A gripper and a camera have to hang side by side on a robot's tool face, 200 sets a year. With the face's centre as datum, four M6 threads lie on a 50 mm circle at 45°, a 6 mm pin hole at x -25 mm, and a 31.5 mm centring recess in the middle, which a separate turned boss with a 16.05 mm shank will fill. The gripper, 42 × 28 mm, is centred at x -80 with two M4 threads at x -93 and -67; the camera, 42 mm square, at x 50 with M4 threads 12 mm to each side of the axis. Allow for 3 kg at the fingertips, 94 mm beyond the gripper's mounting face, in any attitude.

All the interfaces lie in one plane, so a flat plate is enough: 6061-T6, 6 mm thick, laser cut, then drilled and reamed.

The neck toward the gripper is 28 mm wide and ends 35 mm beside the fingertips' axis, so in the worst attitude the load's lever is √(94² + 35²) = 100 mm: 3 × 9.81 × 0.1 = 2.9 N m. With a section modulus of 168 mm³ the neck sees about 18 MPa. The thickness also gives the pin and the boss's shank a seat to be pressed into.

The outline follows what it carries. It is 58 mm wide over the tool face, narrows to the gripper's own 28 mm on one side and tapers to 38 mm at its end under the camera on the other. Rounded corners of 10 mm lead into the neck.

The gripper's and camera's screws lie outside the 50 mm bolt circle and can enter from the robot's side, so both units are fitted on the bench before four M6 screws hang the whole set. The plate is tumbled and anodised.

The model, in CadQuery:

```python
"""Tool plate. Z = 0 is the side that carries the gripper and camera; the robot's tool face lies against Z = 6."""

import cadquery as cq

GRIP = 0.03  # interference of a pressed seat
CLEAR = {2.5: 2.9, 3: 3.4, 4: 4.5, 5: 5.5, 6: 6.6, 8: 9, 10: 11}  # ISO 273 medium
TOOL_PCD = 50
TOOL_PIN = 6
TOOL_PLATE_T, GRIPPER_X, CAMERA_X = 6, -80, 50
BOSS_D = 16  # seat of the tool plate's centring boss
GRIPPER = (42, 28, 48)

GRIPPER_SCREWS, CAMERA_SCREWS = [(GRIPPER_X - 13, 0), (GRIPPER_X + 13, 0)], [(CAMERA_X, -12), (CAMERA_X, 12)]

left, right = GRIPPER_X - GRIPPER[0] / 2, CAMERA_X + 12
half = [(left, 14), (-45, 14), (-24, 29), (24, 29), (right, 19)]
plate = (
    cq.Workplane("XY")
    .polyline([(x, -y) for x, y in half] + half[::-1])
    .close()
    .extrude(TOOL_PLATE_T)
    .edges("|Z exc (<X or >X)")
    .fillet(10)
    .edges("|Z and (<X or >X)")
    .fillet(4)
)
plate = (
    plate.faces(">Z")
    .workplane(origin=(0, 0, TOOL_PLATE_T))
    .polarArray(TOOL_PCD / 2, 45, 360, 4)
    .hole(CLEAR[6])
    .pushPoints([(-TOOL_PCD / 2, 0)])
    .hole(TOOL_PIN - GRIP)
    .pushPoints(GRIPPER_SCREWS + CAMERA_SCREWS)
    .hole(CLEAR[4])
    .pushPoints([(0, 0)])
    .hole(BOSS_D)
)

result = plate
```
